We need the lower hub plate of a folding quadcopter, 60 a year, used outdoors. Datum: hub centre, x forward, y left, mm. Neighbours use M3 screws and 3 mm dowels.

Arm forks at 45°, 135°, 225° and 315°, measured outward and across from radius 160: screws (-9,±20), (20,±20), dowels (11,±20). Each arm, 32 wide, folds down past the plate from radius 152 outward, and lifts 70 N at radius 546. A second plate 42 higher shares the bending.

Legs: screws (±23,±143.5), (±23,±172.5); dowels (-17.5,-174), (17.5,-142), (17.5,174), (-17.5,142).
Rod hangers: screws (±128,±70), (±128,±85); dowels (±128,±77.5).
Spacers: radius 135, at 67.5° and every 90°.
Board posts: (-12,±43), (44,0), (-18,0).
Battery socket: 15x34 at (-146,0); screws (-146,±23).
Grommets for 2 mm panels: hole 12 at (-52,-108), 16 at (53,105).
Aerial studs, 6.35: (±58,138). M4 clip: (154,-18).

Nearly everything here is a hole in one plane, so I cut the plate by laser from 6061-T6 sheet and anodise it. It is 2 mm thick, which suits the grommets. That is enough because the upper plate shares the load: an arm's 70 N × 0.4 m = 28 N m becomes a push and a pull of about 670 N, 42 mm apart.

The outline follows the load. Four lobes, 52 mm wide, reach to radius 197 under the forks, and four broader ones to 179 mm carry legs, socket and clip. Between them the edge is scalloped. Open slots 33 mm wide let the arms swing down with 0.5 mm a side.

M3 screw holes are 3.4 mm and dowel holes 3.2 mm, so that the dowels take a sideways load before the screws do. A 48 mm eye and eight windows remove metal between the load paths.

The model, in build123d:

```python
"""Lower plate."""

import math
from build123d import *

M3_CLEAR = 3.4
M4_CLEAR = 4.5
DOWEL_CLEAR = 3.2
PLATE_T = 2
LOWER_Z = 436
ARM_ANGLES = (45, 135, 225, 315)
ARM_LOBE, ARM_LOBE_W = 197, 52
SIDE_LOBE, SIDE_LOBE_W = 179, 84
SCALLOP_AT, SCALLOP_R = (152, 58), 25
HUB_WINDOW = [(64, -18, 8), (120, -46, 8), (120, 46, 8), (64, 18, 8)]
LOWER_WINDOW, LOWER_EYE_X, LOWER_EYE_R = [(50, -9, 6), (104, -25, 8), (128, -14, 8), (128, 14, 8), (104, 25, 8), (50, 9, 6)], 13, 24
GROMMET_SIZES = {"Grommet": (12, 8, 16), "Wide grommet": (16, 12, 21), "Feed grommet": (20, 15, 25)}  # hole, bore and flange: each passes its lead's plug
BUTTON_AT = (164, -36)
ARMING_CLIP_SCREW = 10
VIDEO_WAY, TELEMETRY_WAY = (-52, -108), (53, 105)  # grommets in both plates
CONTROL_AERIAL_AT, TELEMETRY_AERIAL_AT = (-58, 138), (58, 138)  # they hang from the lower plate, which is their ground plane
SMA_HOLE = 6.5
LEG_DOWELS = [(-17.5, 1.5), (17.5, 33.5)]  # both in the lower plate, the first in the upper one too
FOLD_R = 160
HEEL = 8  # from the pin to the fork's back wall
FORK_SCREWS, FORK_DOWELS = [(x, y) for x in (-9, 20) for y in (-20, 20)], [(11, -20), (11, 20)]
ROOT_W = 32
TRACK, SPLAY = 530, 12
SKID_CAP_D = 30
SKID_Z = SKID_CAP_D / 2
SOCKET_SCREWS = [(x, y) for x in (-23, 23) for y in (3, 32)]
ROD_Y = 77.5
HANGER_X = 128
HANGER_SCREWS = (-7.5, 7.5)
INLET_X = -146
INLET_SIZE = (15, 34)
INLET_SCREWS = (-23, 23)
CANOPY_SCREW_ANGLES = (67.5, 157.5, 247.5, 337.5)
BRACKET_AT = 135
PDB_POSTS = [(-12, -43), (-12, 43), (44, 0), (-18, 0)]


def turned(x, y, degrees):
    a = math.radians(degrees)
    return x * math.cos(a) - y * math.sin(a), x * math.sin(a) + y * math.cos(a)


def rounded(corners):
    """A sketch through corners (x, y, radius)."""
    with BuildSketch() as shape:
        Polygon(*[corner[:2] for corner in corners], align=None)
        for x, y, radius in corners:
            if radius:
                fillet(shape.vertices().sort_by_distance((x, y))[0], radius)
    return shape.sketch


LEG_Y = TRACK / 2 - (LOWER_Z - SKID_Z) * math.tan(math.radians(SPLAY))
FORK_HOLES = [turned(FOLD_R + x, y, a) for a in ARM_ANGLES for x, y in FORK_SCREWS]
LEG_HOLES = [turned(x, y - LEG_Y, a) for a in (0, 180) for x, y in SOCKET_SCREWS]
BRACKET_HOLES = [turned(BRACKET_AT, 0, a) for a in CANOPY_SCREW_ANGLES]
LOWER_GROMMETS = {"Grommet": [VIDEO_WAY], "Wide grommet": [TELEMETRY_WAY]}
ARMING_CLIP_AT = (BUTTON_AT[0], BUTTON_AT[1] / 2)
HANGERS = [(x, side) for side in (-1, 1) for x in (-HANGER_X, HANGER_X)]
HANGER_HOLES = [(x, side * ROD_Y + y) for x, side in HANGERS for y in HANGER_SCREWS]
FORK_DOWEL_HOLES = [turned(FOLD_R + x, y, a) for a in ARM_ANGLES for x, y in FORK_DOWELS]
LEG_DOWEL_HOLES = [turned(x, y - LEG_Y, a) for a in (0, 180) for x, y in LEG_DOWELS]
HANGER_DOWEL_HOLES = [(x, side * ROD_Y) for x, side in HANGERS]


def hub_outline():
    """What both hub plates share: eight lobes, four windows, and the screws of forks, leg blocks and spacers."""
    side = [(*turned(SIDE_LOBE, SIDE_LOBE_W / 2, -45), 6), (SCALLOP_AT[0], -SCALLOP_AT[1], SCALLOP_R), (ARM_LOBE, -ARM_LOBE_W / 2, 5)]
    quarter = side + [(x, -y, r) for x, y, r in side[::-1]]
    with BuildSketch() as plate:
        add(rounded([(*turned(x, y, a), r) for a in ARM_ANGLES for x, y, r in quarter]))
        with PolarLocations(0, 4):
            add(rounded(HUB_WINDOW), mode=Mode.SUBTRACT)
        with Locations(*FORK_HOLES, *LEG_HOLES, *BRACKET_HOLES):
            Circle(M3_CLEAR / 2, mode=Mode.SUBTRACT)
    return plate.sketch


def grommet_holes(grommets):
    with BuildSketch() as holes:
        for kind, ways in grommets.items():
            with Locations(*ways):
                Circle(GROMMET_SIZES[kind][0] / 2)
    return holes.sketch


with BuildPart() as plate:
    with BuildSketch():
        add(hub_outline())
        with PolarLocations(FOLD_R - HEEL, 4, ARM_ANGLES[0]):  # the arms fold down through these
            Rectangle(60, ROOT_W + 1, align=(Align.MIN, Align.CENTER), mode=Mode.SUBTRACT)
        with Locations(*HANGER_HOLES, *PDB_POSTS, *[(INLET_X, y) for y in INLET_SCREWS]):
            Circle(M3_CLEAR / 2, mode=Mode.SUBTRACT)
        with Locations(*FORK_DOWEL_HOLES, *LEG_DOWEL_HOLES, *HANGER_DOWEL_HOLES):
            Circle(DOWEL_CLEAR / 2, mode=Mode.SUBTRACT)
        add(grommet_holes(LOWER_GROMMETS), mode=Mode.SUBTRACT)
        with Locations((ARMING_CLIP_AT[0] - ARMING_CLIP_SCREW, ARMING_CLIP_AT[1])):
            Circle(M4_CLEAR / 2, mode=Mode.SUBTRACT)
        with Locations(CONTROL_AERIAL_AT, TELEMETRY_AERIAL_AT):
            Circle(SMA_HOLE / 2, mode=Mode.SUBTRACT)
        with Locations((INLET_X, 0)):
            RectangleRounded(INLET_SIZE[0] + 0.5, INLET_SIZE[1] + 0.5, 1, mode=Mode.SUBTRACT)
        with PolarLocations(0, 4, ARM_ANGLES[0]):
            add(rounded(LOWER_WINDOW), mode=Mode.SUBTRACT)
        with Locations((LOWER_EYE_X, 0)):
            Circle(LOWER_EYE_R, mode=Mode.SUBTRACT)
    extrude(amount=PLATE_T)

result = plate.part
```
